- A floating ring that carries torque from a hub to a cam while the cam shifts sideways by up to 0.2 mm.
- Datum: the ring's face toward the cam, z toward the hub's flange.
- Cam: face at z = -0.05, with a pocket along x, 6 wide, 2.2 deep and 42.4 long.
- Hub: flange face at z = 3.05, 38 across, with two slots along y, 6 wide and 3.5 deep, from 13.1 mm off the centre outward. Its barrel, 26 across with a 0.5 root radius, passes through the ring.
- Torque: up to 4 N m, both ways, at up to 5,600 rpm.
- Play: a 100:1 gear follows; the ring may add 15 arcseconds there.
- Runs in grease.
- Quantity: 5,000 yearly.

Two pairs of lugs at right angles let the cam shift in any direction and still turn with the hub. The ring is 38 mm outside and 30 inside, so it stays 2 mm from the barrel, well beyond the 0.2 mm of float. Its 3 mm body leaves 0.05 mm to each neighbour.

The lugs are 5.95 mm wide in 6 mm slots. Two such fits give about 2 × 0.05 / 17 / 100, or 12 arcseconds, after the gear. At 4 N m each lug carries 118 N, some 20 MPa on the 1.5 mm of flank that bears. That is little, but the flanks slide on every turn, and wear would add play.

So the ring is 42CrMo4, hardened to 52 HRC and ground on the flanks. It is parted from tube, which wastes no core, and the lugs are milled 2 mm high on each face.

In a plain corner between flank and face, a wheel leaves a radius of about 0.2 mm. Under torque a flank lies against its slot's wall, and the slot's sharp edge would need 0.2 mm of room over the ring's face to clear that radius. It has 0.05. So each flank has a relief along its foot, 0.5 mm high and 0.2 mm deep behind the ground flank, in which the wheel runs out. It is milled before hardening, and its inside corners are rounded to 0.15 mm, against cracks in the quench.

The model, in build123d:

```python
"""Slider. The Oldham ring: lugs along x drive the cam, lugs along y take the hub's torque. Origin: the face toward the cam."""

from build123d import *

SLIDER_D, SLIDER_BORE, SLIDER_T = 38, 30, 3
LUG_W, LUG_H, LUG_PLAY = 6, 2, 0.05  # the play is 12 arcseconds of backlash at the output
RELIEF_H, RELIEF_W, RELIEF_R = 0.5, 0.2, 0.15  # along each flank's foot, where the grinding wheel runs out

with BuildPart() as slider:
    with BuildSketch(Plane.XY.offset(-LUG_H)):
        Circle(SLIDER_D / 2)
        Circle(SLIDER_BORE / 2, mode=Mode.SUBTRACT)
    extrude(amount=SLIDER_T + 2 * LUG_H)
    # The lugs at their full height, then the reliefs at their feet
    for width, reach in ((LUG_W - LUG_PLAY, LUG_H), (LUG_W - LUG_PLAY - 2 * RELIEF_W, RELIEF_H)):
        for z, angle, height in ((0, 0, -reach), (SLIDER_T, 90, reach)):
            with BuildSketch(Plane.XY.offset(z)):
                Circle(SLIDER_D)
                Rectangle(3 * SLIDER_D, width, rotation=angle, mode=Mode.SUBTRACT)
            extrude(amount=height, mode=Mode.SUBTRACT)
    # Only the reliefs' inside corners lie this near the lugs' middle
    for along, across in ((Axis.X, Axis.Y), (Axis.Y, Axis.X)):
        corners = slider.edges().filter_by(along).filter_by_position(across, RELIEF_W - LUG_W / 2, LUG_W / 2 - RELIEF_W)
        fillet(corners, RELIEF_R)

result = slider.part
```
